We need the work surface of a bundle tying machine: 390 mm wide, 420 deep. Wet bundles slide across it from the left all day, and staff lean on it with about 50 N.

From its centre, x to the right and y to the rear: four posts with M5 threads, countersunk to 7 mm at the top, stand at ±178.1, ±195.1, and carry it. A column 249 mm wide, its corners rounded to 10 mm, rises through the rear part, centred at x -12.5, its front face at y 126. A needle 8 mm thick swings down in the plane y -138 and crosses the surface between x -190 and -166. From there a 1.5 mm cord must run free in that plane to the tying point at x -66.

The side panels end 5 mm below the top face, with their outer faces at x ±192, and their upper edges must be covered. A safety switch's key is riveted underneath at (137, 71) and (155, 71) with 4 mm rivets. Yearly need: 300.

Sap, water and daily wiping call for stainless 304, polished so that bundles slide. It is one 2.28 mm sheet, laser cut, with a 14 mm skirt folded down left and right. The skirts reach 9 mm below the panels' upper edges and clear their faces by 0.7 mm.

The needle's slot is 14 mm wide, 3 mm clear on each side, and runs in from the left edge. It narrows to 6 mm for the cord, so that stems don't drop in, and ends just past the tying point. At the edge the slot cuts only 5 mm into the skirt. The other 9 mm stay whole and tie the two sides of the slot together.

A notch open to the rear clears the column by 1 mm at each side. Countersinks over the posts take M5 heads flush, so the screws don't catch a bundle. The heads are 3.1 mm high, so their lower ends sit in the posts' countersinks.

The model, in FreeCAD:

```python
"""Table."""

import FreeCAD as App
import Part
from FreeCAD import Vector

T1 = 1.21
T2 = 2.28
T25 = 25.4
TABLE_W = 390
TABLE_D = 420
SKIRT = 14
SKIRT_R = 5
CASE_X, CASE_Y = 192, 209  # outer faces of the panels
POST_X, POST_Y = CASE_X - T1 - T25 / 2, CASE_Y - T1 - T25 / 2
CORNERS = [(-1, -1), (1, -1), (-1, 1), (1, 1)]
POSTS = [(i * POST_X, j * POST_Y) for i, j in CORNERS]
NEEDLE_SLOT_W, NEEDLE_SLOT_END, CORD_SLOT_W, CORD_SLOT_END, SKIRT_NOTCH = 14, -155, 6, -66, 5
NEEDLE_Y = -138
COLUMN_X = -12.5
COLUMN_FRONT = 126
COLUMN_W = 249
COLUMN_R = 10

KEY_RIVETS, RIVET_HOLE_D = [(137, 71), (155, 71)], 4.1


def block(half_width, top, r):
    """A block as deep as the table, with its two long top edges rounded."""
    box = Part.makeBox(2 * half_width, TABLE_D, top + SKIRT, Vector(-half_width, -TABLE_D / 2, -SKIRT))
    edges = [e for e in box.Edges if abs(e.CenterOfMass.y) < 0.01 and abs(e.CenterOfMass.z - top) < 0.01
             and abs(abs(e.CenterOfMass.x) - half_width) < 0.01]
    return box.makeFillet(r, edges)


def slot(x0, x1, y, width, depth):
    """A slot along X with round ends, from the top face down."""
    r = width / 2
    a, b = Vector(x0, y - r, -depth), Vector(x1, y - r, -depth)
    c, d = Vector(x1, y + r, -depth), Vector(x0, y + r, -depth)
    wire = Part.Wire([
        Part.LineSegment(a, b).toShape(),
        Part.Arc(b, Vector(x1 + r, y, -depth), c).toShape(),
        Part.LineSegment(c, d).toShape(),
        Part.Arc(d, Vector(x0 - r, y, -depth), a).toShape(),
    ])
    return Part.Face(wire).extrude(Vector(0, 0, depth))


def bore(shape, d, points):
    for x, y in points:
        shape = shape.cut(Part.makeCylinder(d / 2, T2, Vector(x, y, -T2)))
    return shape


def countersink(shape, d, points):
    """Seat for an ISO 10642 head whose top lies at the points."""
    for x, y in points:
        shape = shape.cut(Part.makeCone(1.12 * d, 0.4 * d, 0.72 * d, Vector(x, y, 0), Vector(0, 0, -1)))
    return shape


half, notch = TABLE_W / 2, COLUMN_W / 2 + 1

# folded sheet; the inside radius is one thickness
piece = block(half, 0, 2 * T2).cut(block(half - T2, -T2, T2))
skirt_corners = [e for e in piece.Edges if abs(e.CenterOfMass.z + SKIRT) < 0.01
                 and abs(abs(e.CenterOfMass.y) - TABLE_D / 2) < 0.01]
piece = piece.makeFillet(SKIRT_R, skirt_corners)

opening = Part.makeBox(2 * notch, TABLE_D - COLUMN_FRONT + 1.5, T2,
                       Vector(COLUMN_X - notch, COLUMN_FRONT - 1.5, -T2))
uprights = [e for e in opening.Edges if e.BoundBox.ZLength > T2 / 2]
piece = piece.cut(opening.makeFillet(COLUMN_R + 1, uprights))

piece = piece.cut(slot(-half - 10, NEEDLE_SLOT_END, NEEDLE_Y, NEEDLE_SLOT_W, SKIRT_NOTCH))
piece = piece.cut(slot(NEEDLE_SLOT_END, CORD_SLOT_END, NEEDLE_Y, CORD_SLOT_W, T2))
piece = bore(piece, 8, POSTS)
piece = countersink(piece, 5, POSTS)
piece = bore(piece, RIVET_HOLE_D, KEY_RIVETS)

result = piece.removeSplitter()
Part.show(result)
```
